- Joins two areas of negative copper on a 1.6 mm circuit board, across a positive track that runs between them.
- The two joints are plated holes of 1.5 mm, 15 mm apart, centre to centre, and are soldered on the board's lower face. The link crosses on the upper face, where there is copper of the other pole nearby.
- Carries up to about 7 A steadily at 11 V.
- Fitted by hand at a soldering bench; 12,000 a year.
- Lives on a small quadcopter, in dry air and some vibration.

A plain wire staple does this with one bend at each end and two solder joints. Copper carries the current with little heat, and tinning makes it easy to solder.

The wire is 1.2 mm thick, a section of 1.13 mm². At 7 A that is 6.2 A/mm². Over about 20 mm of wire the resistance is 0.3 mΩ, so it loses only some 15 mW.

The bends have a centre-line radius of 1.8 mm, one and a half times the wire. The legs are as long as that radius plus the board's thickness, so their ends finish flush with the soldered face. The crossing wire then stands 1.2 mm clear of the board, and no insulation is needed.

The model, in CadQuery:

```python
"""Jumper. A wire link that carries minus across an arm's plus track, on the board's upper face.

Drawn upside down: z = 0 is the middle of the crossing wire, and the legs point up
"""

import cadquery as cq

BOARD_T = 1.6
JUMPER_V = (-3, 12)
JUMPER_D = 1.2
JUMPER_SPAN, JUMPER_BEND_R = JUMPER_V[1] - JUMPER_V[0], 1.5 * JUMPER_D
JUMPER_LEG = JUMPER_BEND_R + BOARD_T

path = (
    cq.Workplane("XZ")
    .moveTo(0, JUMPER_LEG)
    .lineTo(0, JUMPER_BEND_R)
    .tangentArcPoint((JUMPER_BEND_R, 0), relative=False)
    .lineTo(JUMPER_SPAN - JUMPER_BEND_R, 0)
    .tangentArcPoint((JUMPER_SPAN, JUMPER_BEND_R), relative=False)
    .lineTo(JUMPER_SPAN, JUMPER_LEG)
)

link = cq.Workplane("XY", origin=(0, 0, JUMPER_LEG)).circle(JUMPER_D / 2).sweep(path)

result = link
```
